At its foot, each electric leg of a motion platform needs a fork to straddle its joint. Datum is the joint's centre, with z up the leg and y along the fork's pin. The pin is 14.99 mm thick and 77.5 mm long, and passes through a hardened sleeve 54 mm long that the fork must clamp endways. Caps 36 mm across and 8 mm thick are screwed to the pin's ends. Above, the leg's housing has its flat underside at z = 69 mm, with a 30 mm locating bore and M6 threads at (±35, ±42). Two bearing blocks stand 44 mm from the centre along x, each 36 mm thick and 56 mm wide, and reach 32.2 mm from the x axis. The leg leans toward either of them by up to 31.7°. It pushes and pulls with up to 10.2 kN. The yearly need is 180, for indoor use.

Two ears under a flange make the fork, milled from 6061-T6 in one piece and painted. The ears are 54 mm apart and 18 mm thick, with ends of 25 mm radius. Outside, recesses 6 mm deep sink the caps and leave 12 mm of ear on the pin. The peak load then bears with 5100 / (15 x 12) = 28 MPa. Over the ears and sleeve this makes 78 mm, 0.5 mm more than the pin, so the caps clamp the ears on the sleeve.

The flange is 90 x 100 mm and 14 mm thick, with counterbored holes for four M6 screws and a spigot 3 mm high for the housing's bore. Between the ears it is waisted to 54 mm. At 31.7° of lean, a full-width edge would dip to 23 mm above the x axis and strike a block. The waisted edge stays 32.6 mm above it. Bevels of 2 mm inside the ears' tips guide the fork over the joint.

The part in FreeCAD (millimetres):

```python
"""Clevis."""

import FreeCAD as App
import Part
from FreeCAD import Vector

BOLT_HOLE = 15.02
EAR_IN, EAR_OUT, EAR_R, EAR_RECESS, EAR_RECESS_D = 27, 45, 25, 6, 36.5
EAR_LEAD = 2
LEAD_IN = 0.5
CLEVIS_L, CLEVIS_W, CLEVIS_Z, HOUSING_Z = 90, 100, 55, 69
CLEVIS_SCREWS = [(x, y) for x in (-35, 35) for y in (-42, 42)]
CLEVIS_WAIST, WAIST_R = 54, 6.5  # lets the pillow blocks swing past
CLEVIS_SPIGOT, SPIGOT_H, SPIGOT_PLAY = 30, 3, 0.06
METRIC = {4: (0.7, 3.3, 4.5, 8, 4.5), 5: (0.8, 4.2, 5.5, 10, 5.5), 6: (1, 5, 6.6, 11, 6.5), 8: (1.25, 6.8, 9, 14, 8.5), 10: (1.5, 8.5, 11, 18, 10.5), 16: (2, 14, 17.5, 26, 16.5)}


def counterbored(d, x, y):
    """A screw hole up through the flange, with its counterbore underneath."""
    clear, bore, deep = METRIC[d][2:]
    hole = Part.makeCylinder(clear / 2, HOUSING_Z - CLEVIS_Z + 2, Vector(x, y, CLEVIS_Z - 1))
    return hole.fuse(Part.makeCylinder(bore / 2, deep + 1, Vector(x, y, CLEVIS_Z - 1)))


def lead_in(d, point, inward):
    """Chamfers the mouth of the bore at the point."""
    return Part.makeCone(d / 2 + LEAD_IN, d / 2 - LEAD_IN, 2 * LEAD_IN, point, inward)


def eye_outline(radius, neck, y):
    """A round end about the y axis on a straight shank that runs to z = neck."""
    left, right = Vector(-radius, y, 0), Vector(radius, y, 0)
    end = Part.Arc(left, Vector(0, y, -radius), right).toShape()
    shank = Part.makePolygon([right, Vector(radius, y, neck), Vector(-radius, y, neck), left])
    return Part.Face(Part.Wire([end] + shank.Edges))


def clevis_flange():
    """Corners (x, y) of the flange, which is waisted between the ears."""
    end = [(CLEVIS_L / 2, -CLEVIS_W / 2), (CLEVIS_L / 2, -EAR_IN), (CLEVIS_WAIST / 2, -EAR_IN), (CLEVIS_WAIST / 2, EAR_IN), (CLEVIS_L / 2, EAR_IN), (CLEVIS_L / 2, CLEVIS_W / 2)]
    return end + [(-x, -y) for x, y in end]


# Ears
ears = eye_outline(EAR_R, CLEVIS_Z, -EAR_OUT).extrude(Vector(0, 2 * EAR_OUT, 0))
ears = ears.cut(Part.makeBox(CLEVIS_L, 2 * EAR_IN, 2 * CLEVIS_Z, Vector(-CLEVIS_L / 2, -EAR_IN, -CLEVIS_Z)))

# 45 degree lead at the tips of the ears, run 1 mm past them at both ends
low, high = -EAR_R - 1, -EAR_R + EAR_LEAD + 1
wide, narrow = EAR_IN + EAR_LEAD + 1, EAR_IN - 1
lead = Part.makePolygon([
    Vector(-EAR_R, -wide, low),
    Vector(-EAR_R, wide, low),
    Vector(-EAR_R, narrow, high),
    Vector(-EAR_R, -narrow, high),
    Vector(-EAR_R, -wide, low),
])
ears = ears.cut(Part.Face(lead).extrude(Vector(2 * EAR_R, 0, 0)))

# Flange
corners = [Vector(x, y, CLEVIS_Z) for x, y in clevis_flange()]
flange = Part.Face(Part.makePolygon(corners + corners[:1])).extrude(Vector(0, 0, HOUSING_Z - CLEVIS_Z))
waist = [e for e in flange.Edges if e.BoundBox.ZLength > 1 and abs(e.CenterOfMass.x) < CLEVIS_WAIST / 2 + 1]
flange = flange.makeFillet(WAIST_R, waist)

# Spigot
spigot = Part.makeCylinder((CLEVIS_SPIGOT - SPIGOT_PLAY) / 2, SPIGOT_H, Vector(0, 0, HOUSING_Z))
rim = [e for e in spigot.Edges if e.CenterOfMass.z > HOUSING_Z + SPIGOT_H - 0.01]
spigot = spigot.makeChamfer(LEAD_IN, rim)

clevis = ears.multiFuse([flange, spigot]).removeSplitter()

# Screw holes
for x, y in CLEVIS_SCREWS:
    clevis = clevis.cut(counterbored(6, x, y))

# Bolt hole, recessed on the outside of each ear
clevis = clevis.cut(Part.makeCylinder(BOLT_HOLE / 2, 2 * EAR_OUT, Vector(0, -EAR_OUT, 0), Vector(0, 1, 0)))
for side in (-1, 1):
    inward = Vector(0, -side, 0)
    clevis = clevis.cut(Part.makeCylinder(EAR_RECESS_D / 2, EAR_RECESS + 1, Vector(0, side * (EAR_OUT + 1), 0), inward))
    clevis = clevis.cut(lead_in(BOLT_HOLE, Vector(0, side * (EAR_OUT - EAR_RECESS), 0), inward))

result = clevis
Part.show(result)
```
